Carry a front wheel and its brake disc on the fixed spindle of a 350 kg four-wheeled robot. Measured outward from the disc's seat, a 6205 ball bearing (25 x 52 x 15) lies at 0 to 15 mm and a 6204 (20 x 47 x 14) at 46 to 60, with a 31 mm sleeve between their inner rings; the wheel's middle plane is at 35 and its mounting face at 62, with a 60 mm bore and four M10 bolts on a 110 mm circle. The disc, 4.5 mm thick, lies inboard of its seat and has a 56 mm bore and four M6 screws on a 68 mm circle, 45 degrees from the wheel bolts. Up to 30 mm the caliper leaves a radius of 56 mm; the wheel load is 1.2 kN, three times that over bumps, on wet roads, and we need 100 a year.

The wheel's plane falls between the two bearings, so they share its upright load. Of the 3.6 kN bump load, the smaller bearing takes 3.6 x 27.5 / 45.5 = 2.2 kN.

Everything but the screw holes is round, so I turn it from C45 bar and zinc-plate it. The outer rings rotate against the load and must not creep, so their bores are 0.01 mm under size for a press fit. The shoulders between them are 30.9 mm apart, 0.1 less than the sleeve. The spindle nut therefore clamps the sleeve and doesn't squeeze the balls.

The body is 80 mm in diameter, which leaves 3 mm outside the disc's M6 threads and clears the caliper. Beyond the caliper a 134 mm flange, 12 mm thick, gives the M10 bolts 1.2 diameters of thread. A spigot at each end centres wheel and disc; the disc's is 4 mm long, so it stays inside the 4.5 mm disc.

The model, in build123d:

```python
"""Front hub. z runs outward along the wheel's axis from the robot's middle; the disc's seat is at z = 412."""

import math
from build123d import *

LEFT = (1, 0, 0)
UP = (0, 0, 1)
DOWN = (0, 0, -1)
PITCH = {3: 0.5, 4: 0.7, 5: 0.8, 6: 1, 8: 1.25, 10: 1.5, 12: 1.75, 16: 2, 20: 2.5}


def sin(a):
    return math.sin(math.radians(a))


def cos(a):
    return math.cos(math.radians(a))


def ring(d, count, start=0):
    return [(d / 2 * cos(start + 360 * k / count), d / 2 * sin(start + 360 * k / count)) for k in range(count)]


def facing(origin, out, x=None):
    """A plane at origin that looks along out; unless given, its x is level."""
    out = Vector(out).normalized()
    level = Vector(UP).cross(out)
    return Plane(origin, x or (level if level.length > 1e-6 else LEFT), out)


def holes(plane, points, d, depth, mode=Mode.SUBTRACT):
    """Round holes from the plane inward."""
    with BuildSketch(plane) as s:
        with Locations(*points):
            Circle(d / 2)
    extrude(s.sketch, amount=-depth, mode=mode)


def tapped(plane, points, m, depth):
    """Blind threads, with the tap drill three pitches deeper."""
    holes(plane, points, m, depth)
    holes(plane, points, round(m - PITCH[m], 1), depth + 3 * PITCH[m])


def lathe(profile, mode=Mode.ADD):
    """Revolves (diameter, z) about Z; a third number chamfers that corner."""
    points = []
    for before, here, after in zip([profile[-1], *profile], profile, [*profile[1:], profile[0]]):
        a, b, c = (Vector(p[0] / 2, p[1]) for p in (before, here, after))
        points += [b + (a - b).normalized() * here[2], b + (c - b).normalized() * here[2]] if len(here) > 2 else [b]
    with BuildSketch(Plane.XZ) as s:
        Polygon(*[(p.X, p.Y) for p in points], align=None)
    revolve(s.sketch, Axis.Z, mode=mode)


HUB_X, HUB_FLANGE_X, HUB_FACE_X, HUB_END_X, OUTER_BEARING_X = 412, 462, 474, 484, 458
HUB_D, HUB_FLANGE_D, HUB_PILOT = 80, 134, 60
WHEEL_BOLTS, DISC_SCREWS = ring(110, 4), ring(68, 4, 45)  # four M10 on PCD 110
DISC_PILOT = 56
bore = [(46.99, HUB_END_X, 0.5), (46.99, OUTER_BEARING_X - 0.1), (42, OUTER_BEARING_X - 0.1), (42, HUB_X + 15), (51.99, HUB_X + 15), (51.99, HUB_X + 0.5)]

with BuildPart() as p:
    lathe([(52.4, HUB_X), (52.4, HUB_X - 4), (DISC_PILOT - 0.04, HUB_X - 4, 0.5), (DISC_PILOT - 0.04, HUB_X), (HUB_D, HUB_X, 1), (HUB_D, HUB_FLANGE_X, 2),
           (HUB_FLANGE_D, HUB_FLANGE_X, 1), (HUB_FLANGE_D, HUB_FACE_X, 1), (HUB_PILOT - 0.1, HUB_FACE_X), (HUB_PILOT - 0.1, HUB_END_X, 1), *bore])
    holes(Plane.XY.offset(HUB_FACE_X), WHEEL_BOLTS, 10, HUB_FACE_X - HUB_FLANGE_X)
    tapped(facing((0, 0, HUB_X), DOWN), DISC_SCREWS, 6, 14)

result = p.part
```
